Behind each side of a robot's plastic skirt runs a rail that passes knocks to the steel base. Datum: middle plane, axle line, floor; the rail is alike ahead of the axle and behind it.

- Skirt's inner face at 62 mm height, as arcs (radius; centre outward, ahead): 501.9 (0, -283.5); 252.9 (-24.5, -25); 437.9 (-245.5, 0).
- A rubber edging stands 6 mm ahead of the rail's edge, and must stop 0.4 mm short of the skirt.
- The base's wall is 98 mm out and ends 118 mm ahead and behind, with M4 threads 95 and 111 mm ahead and behind, 82 mm high.
- The wheel reaches 145 mm out and 51 mm ahead and behind.
- The front caster's fork rises behind a line from (38, 182) to (94, 156).
- Two things lie under the rail: the rear caster's fork, 60 mm high, which reaches back to a line from (38, 182) to (96, 172), and an M6 nut on the base's wall, 102 mm ahead, whose top is 61 mm high.
- A screwdriver must pass upward at (162, 68), (105, 153) and (41, 189).
- Load: 700 N inward, anywhere on the edge.
- 1000 a year.

A flat sheet loaded in its own plane is stiff for its weight, so the rail is 2 mm S355MC, laser cut to the skirt's three arcs less 6.4 mm and lying at 62 mm height. Powder coat protects it.

Its free ends stop 44 mm from the middle, clear of the casters. They are one weak place: a knock there acts 54 mm from the base's wall and tries to turn the rail about its tab. The other is beside the wheel, where a strip 148 mm long is 18 mm wide in the middle but only 11.6 mm at its ends. Both must be tested with the 700 N.

The strip beside the wheel sets the steel and the corner of the inner edge at (168, 74), ahead and behind. The tabs are 176 mm apart, so 700 N in the strip's middle make up to 700 x 176 / 4 = 30.8 N m. If its ends can turn, the middle (2 x 18² / 6 = 108 mm³) bears 285 N/mm². S235 yields at 235, S355MC at 355. If they are held fast, they take about 10 N m, and their 2 x 11.6² / 6 = 45 mm³ bear some 220. With the corner at (168, 88), level with the tabs, the ends would be only 9 mm wide, and their 27 mm³ would bear some 370, too much for S355MC as well. The screwdriver at (162, 68) passes 6 mm inside the edge.

Two tabs, 30 mm wide and 28 mm high, are bent up against the wall, each with two 4.5 mm holes. Windows in the broad corners save weight and leave webs of more than 15 mm toward the skirt. A 9 mm hole at (105, 153) lets the screwdriver through; the other two screws lie inside the rail's inner edge.

The part in CadQuery (millimetres):

```python
"""Bumper rail, of 2 mm S355MC. Runs round one side inside the skirt, from caster to caster; a tab at each end of the base's wall holds it.
x is outward from the middle plane, y backward from the axle line (what is ahead has a negative y), z up from the floor."""

import math
import cadquery as cq

WALL = 3  # of the skirt
SKIRT_FRONT, SKIRT_CORNER, SKIRT_SIDE = ((0, 283.5), 505), ((-24.5, 25), 256), ((-245.5, 0), 441)
SKIRT_KNEE = 58
SKIRT_SHOULDER = 135
SKIRT_LEAN = 2
CORNER_LUGS = ((162, -68), (105, -153))
BOTH = (1, -1)
FAR = 300


def tan(degrees):
    return math.tan(math.radians(degrees))


def skirt_radius(arc, z):
    return arc[1] - SKIRT_LEAN * (z - SKIRT_KNEE) / (SKIRT_SHOULDER - SKIRT_KNEE)


M4_CLEAR = 4.5


def level(z):
    return cq.Workplane("XY", origin=(0, 0, z))


def grid(us, vs):
    return [(u, v) for u in us for v in vs]


PAN_X = 98
PAN_Y = 118
BUMPER_Z, BUMPER_T, BUMPER_TAB, BUMPER_SCREWS = 62, 2, ((88, PAN_Y), 28), grid((95, 111), (82,))
# The inner edge slants to its last corner, so that the strip beside the wheel is short, and wide enough at its ends.
BUMPER_INSIDE, BUMPER_WINDOW = ((44, 196), (PAN_X, 162), (PAN_X, 88), (168, 74)), ((116, 102), (158, 102), (152, 120), (128, 144), (116, 136))
STRIP_GAP = 0.4
STRIP_NOSE = 6
DRIVER_HOLE = 9


def bumper_screws():
    return [(sy * y, z) for y, z in BUMPER_SCREWS for sy in BOTH]


def knee(inset):
    """The left half of the skirt's plan just above its knee, so far inside its wall, as a sheet."""
    x = BUMPER_INSIDE[0][0]
    plan = level(BUMPER_Z).moveTo((x + FAR) / 2, 0).rect(FAR - x, 2 * FAR).extrude(BUMPER_T)
    for arc, sides in ((SKIRT_FRONT, BOTH), (SKIRT_CORNER, BOTH), (SKIRT_SIDE, (1,))):
        radius = round(skirt_radius(arc, BUMPER_Z) - WALL - inset, 1)
        for sy in sides:
            plan = plan.intersect(level(BUMPER_Z).moveTo(arc[0][0], sy * arc[0][1]).circle(radius).extrude(BUMPER_T))
    return plan


ends, high = BUMPER_TAB
span = ends[1] - ends[0]
root = 2 * BUMPER_T * tan(90 / 2)
relief = 1.5 * BUMPER_T

half = [(0, BUMPER_INSIDE[0][1]), *BUMPER_INSIDE]
inside = level(BUMPER_Z).polyline([*half, *((x, -y) for x, y in reversed(half))]).close().extrude(BUMPER_T)

# Room for the bends of the tabs, with a relief at each end
seats = (
    level(BUMPER_Z)
    .pushPoints([(PAN_X, sy * sum(ends) / 2) for sy in BOTH])
    .rect(2 * root, span)
    .extrude(BUMPER_T)
)
reliefs = (
    level(BUMPER_Z)
    .pushPoints([(PAN_X, sy * y) for sy in BOTH for y in (ends[0] - relief / 2, ends[1] + relief / 2)])
    .rect(2 * (root + BUMPER_T), relief)
    .extrude(BUMPER_T)
)

# The path of the bend runs along the tab's inner face; its radii are t inside and 2 t outside
tab = (
    cq.Workplane("XZ", origin=(PAN_X, ends[1], BUMPER_Z))
    .moveTo(root + BUMPER_T / 2, 0)
    .lineTo(2 * BUMPER_T, 0)
    .tangentArcPoint((0, 2 * BUMPER_T), relative=False)
    .lineTo(0, high)
    .lineTo(BUMPER_T, high)
    .lineTo(BUMPER_T, 2 * BUMPER_T)
    .tangentArcPoint((2 * BUMPER_T, BUMPER_T), relative=False)
    .lineTo(root + BUMPER_T / 2, BUMPER_T)
    .close()
    .extrude(span)
)

window = cq.Sketch().polygon([*BUMPER_WINDOW, BUMPER_WINDOW[0]]).vertices().fillet(4)
opening = level(BUMPER_Z).placeSketch(window).extrude(BUMPER_T)

driver_holes = (
    level(BUMPER_Z)
    .pushPoints([(CORNER_LUGS[1][0], sy * CORNER_LUGS[1][1]) for sy in BOTH])
    .circle(DRIVER_HOLE / 2)
    .extrude(BUMPER_T)
)
screw_holes = (
    cq.Workplane("YZ", origin=(PAN_X, 0, 0))
    .pushPoints(bumper_screws())
    .circle(M4_CLEAR / 2)
    .extrude(BUMPER_T)
)

result = (
    knee(STRIP_GAP + STRIP_NOSE)
    .cut(inside)
    .cut(seats)
    .cut(reliefs)
    .union(tab)
    .union(tab.mirror("XZ"))
    .cut(opening)
    .cut(opening.mirror("XZ"))
    .cut(driver_holes)
    .cut(screw_holes)
)
```
